Each end of a delivery robot's steel frame has an opening through which the battery or the electronics box slides out. This part closes its upper half and carries the navigation scanner. Measure y from the robot's centreline and z from the ground.

- Frame plates stand at y ±191, and a cross tube's underside at z 458. The frame is a weldment, and its nuts may be half a millimetre out.
- Four M6 nuts on the frame, behind the part: y ±177, z 335 and 411.5.
- A steel scanner arm, 190 mm wide, is joined to the front from z 327 to 375. It weighs 1.6 kg, centred 130 mm out. The 0.83 kg scanner and its 0.35 kg plastic cradle sit 240 mm out; allow shocks of 5 g.
- The end covers need M6 threads at y ±130, z 396 and 427.
- Two battery buffers with M8 studs sit at y ±115, z 350, at the nose only.
- Leads pass below z 300.
- Make 40 a year, one design for both ends.

Shocks on scanner, cradle and arm put 9.81 x 5 x (1.18 x 0.24 + 1.6 x 0.13) = 24 N m into the middle of this plate, and any nod shows in the scan. A flat sheet held at its corners would flex, so I fold it into a shallow channel with 22 mm flanges along top and bottom, pointing inward. S235, 3 mm, is laser cut and folded, and welds straight to the steel arm.

It spans z 308 to 456 and is 378 mm wide. That leaves 2 mm to the cross tube and to each plate, and the leads pass underneath. The four fixing holes are 7.6 mm for M6, so the part can shift 0.8 mm to suit the welded frame.

Four 9 mm holes take M6 rivet nuts for the covers, and two more the buffers' studs. At the tail those two stay empty, which costs less than a second design.

The part in CadQuery (millimetres):

```python
"""Hatch. Closes a bulkhead and carries the lidar. It stands free between the side plates, and is screwed from the front onto the frame's nuts. Drawn at the nose, which points to -x; x = 0 is the drive axle."""

import cadquery as cq

DECK_Z = 500
DECK_T = 2
COVER_T = 2
SLOT_X = 502  # the lidar slots run from here to nose and tail
SLOT_LOW, SLOT_HIGH = 383, 440
COVER_SCREW_Y = (-390, -130, 130, 390)
BUMPER_SCREW_Z, BROW_SCREW_Z = 396, 427
RIVET_NUT = {6: (9, 13, 1.5, 14, 6.5), 10: (13, 19, 2, 20, 10)}
NUT_HOLE, _, NUT_HEAD = RIVET_NUT[6][:3]
TUBE = 40
RAIL_Z = DECK_Z - DECK_T - TUBE / 2
FRAME_Z = RAIL_Z - TUBE / 2
BULKHEAD_X = SLOT_X - COVER_T - NUT_HEAD
BULKHEAD_T = 3
SPINE_Y, SPINE_T = 195, 4  # outer face of the side plates
SPINE_IN = SPINE_Y - SPINE_T
HATCH_Z, HATCH_FLANGE, HATCH_PLAY = 308, 22, 2  # its play to each side plate, and to the cross tube over it
HATCH_SCREW_Y = 177
HATCH_SCREW_Z = (335, (SLOT_LOW + SLOT_HIGH) / 2)
BUFFER_Y = 115
BUFFER_Z = 350
CLEAR = {3: 3.4, 4: 4.5, 5: 5.5, 6: 6.6, 8: 9, 10: 11, 12: 12.4, 20: 20.4}
SIDES = (-1, 1)  # left, right

HATCH_NUTS = [(y, z) for y in COVER_SCREW_Y[1:3] for z in (BUMPER_SCREW_Z, BROW_SCREW_Z)]
HATCH_SCREWS = [(s * HATCH_SCREW_Y, z) for s in SIDES for z in HATCH_SCREW_Z]
BUFFERS = [(s * BUFFER_Y, BUFFER_Z) for s in SIDES]

half = SPINE_IN - HATCH_PLAY
height = FRAME_Z - HATCH_PLAY - HATCH_Z


def block(inset, radius):
    """The hatch's outline as a full block, set in from the front, bottom and top, with its front edges rounded."""
    return (
        cq.Workplane("XZ")
        .moveTo(inset - BULKHEAD_X, HATCH_Z + inset)
        .rect(HATCH_FLANGE - inset, height - 2 * inset, centered=False)
        .extrude(half, both=True)
        .edges("|Y and <X")
        .fillet(radius)
    )


def holes(d, places):
    """Cutters through the front sheet, at places (y, z)."""
    return (
        cq.Workplane("YZ", origin=(-BULKHEAD_X, 0, 0))
        .pushPoints(places)
        .circle(d / 2)
        .extrude(2 * BULKHEAD_T, both=True)
    )


# the bends have one thickness as inside radius
hatch = (
    block(0, 2 * BULKHEAD_T)
    .cut(block(BULKHEAD_T, BULKHEAD_T))
    .cut(holes(NUT_HOLE, HATCH_NUTS))
    .cut(holes(CLEAR[6] + 1, HATCH_SCREWS))
    .cut(holes(CLEAR[8], BUFFERS))
)

result = hatch
```
